The arm joins a truck's tiller head to its hinge and hides the gas spring that raises it. Zero is the centre of the arm's foot, with the tiller upright; the operator's head unit leans forward by 15°.

At the foot stand two 8 mm hinge cheeks, 65 mm over their outsides. At the top, the head's 59 mm wide plate stands between two 3 mm gussets, 31 mm deep at their lower ends and flush with the cheeks. Their lower ends lie square to the head and cross the arm's axis 175 mm up. The head's plastic case leaves an opening of 66 × 45 mm round the arm. The spring, 15 mm thick, comes up from below. Beside it the head's two cables, 4.5 and 3.5 mm thick, run down through the arm. Its eye hangs on a hardened 6 mm dowel, 65 mm long, across the arm, 132 mm up and 7 mm behind the centre. The fitter must see the eye to get the dowel in. A cover later hides the front.

A hand pulls with 400 N, 420 mm above the foot. Everything at both ends is welded. 300 a year.

A hollow section suits a part that is both lever and housing. Rectangular tube of 65 × 40 × 3 mm matches the width over the cheeks, fits the case's opening and leaves 59 × 34 mm inside for the spring and the cables. Its 3 mm side walls line up with the gussets.

At the foot the pull makes 400 N × 0.42 m = 168 Nm. Only the tube's sides stand on the cheeks; between them its front and back end free, so the notch costs no strength there. Two walls of 3 × 40 mm have a section modulus of 2 × 3 × 40² / 6 = 1,600 mm³ and see 105 MPa. At the top the pull makes 400 N × 0.245 m = 98 Nm, which comes in through the two gussets: 2 × 3 × 31² / 6 = 961 mm³, and 102 MPa. Mild steel S235 yields at more than twice that, so it is enough, and it welds well.

The saw does most of the work: one end square, the other at 15°, so the head's gussets sit straight on the side walls.

The hole for the dowel is reamed 0.02 mm under 6 mm through both sides, which holds the dowel by its fit. A 20 mm hole in the front wall, at the same height, shows the spring's eye while the dowel goes in. The lower front edge also has a half-round notch of 10 mm.

The model, in build123d:

```python
"""Tiller arm."""

from math import cos, radians, tan
from build123d import *

SWIVEL_Y = 265
ARM_W, ARM_D, ARM_WALL, ARM_Z = 65, 40, 3, 916
SIGHT_HOLE = 20
GRIP_Z, GRIP_LEAN = 1072, 15  # where the tiller's head starts, and how far it leans forward
SPINE_Z = 18
GAS_HIGH = (272, 1048)
ARM_NOTCH = 10  # half round, in the lower edge of the arm's front
DOWEL_PRESS = 0.02
X, Y, Z = Vector(1, 0, 0), Vector(0, 1, 0), Vector(0, 0, 1)


def slope(angle):
    return tan(radians(angle))


def peg(d, length, point=(0, 0, 0), along=Z, mode=Mode.ADD):
    add(Solid.make_cylinder(d / 2, length, Plane(origin=point, z_dir=along)), mode=mode)


def bore(d, depth, point=(0, 0, 0), along=Z):
    peg(d, depth, point, along, Mode.SUBTRACT)


ARM_LENGTH = GRIP_Z + SPINE_Z / cos(radians(GRIP_LEAN)) - ARM_Z

with BuildPart() as arm:
    with BuildSketch():
        RectangleRounded(ARM_W, ARM_D, 5)
        RectangleRounded(ARM_W - 2 * ARM_WALL, ARM_D - 2 * ARM_WALL, 5 - ARM_WALL, mode=Mode.SUBTRACT)
    extrude(amount=ARM_LENGTH + 10)
    split(bisect_by=Plane(origin=(0, 0, ARM_LENGTH), z_dir=(0, -slope(GRIP_LEAN), 1)), keep=Keep.BOTTOM)
    bore(6 - DOWEL_PRESS, ARM_W, (-ARM_W / 2, GAS_HIGH[0] - SWIVEL_Y, GAS_HIGH[1] - ARM_Z), X)
    bore(SIGHT_HOLE, ARM_D / 2, (0, 0, GAS_HIGH[1] - ARM_Z), -Y)  # the gas spring's eye is guided onto its pin through here
    bore(ARM_NOTCH, ARM_D / 2, along=-Y)

result = arm.part
```
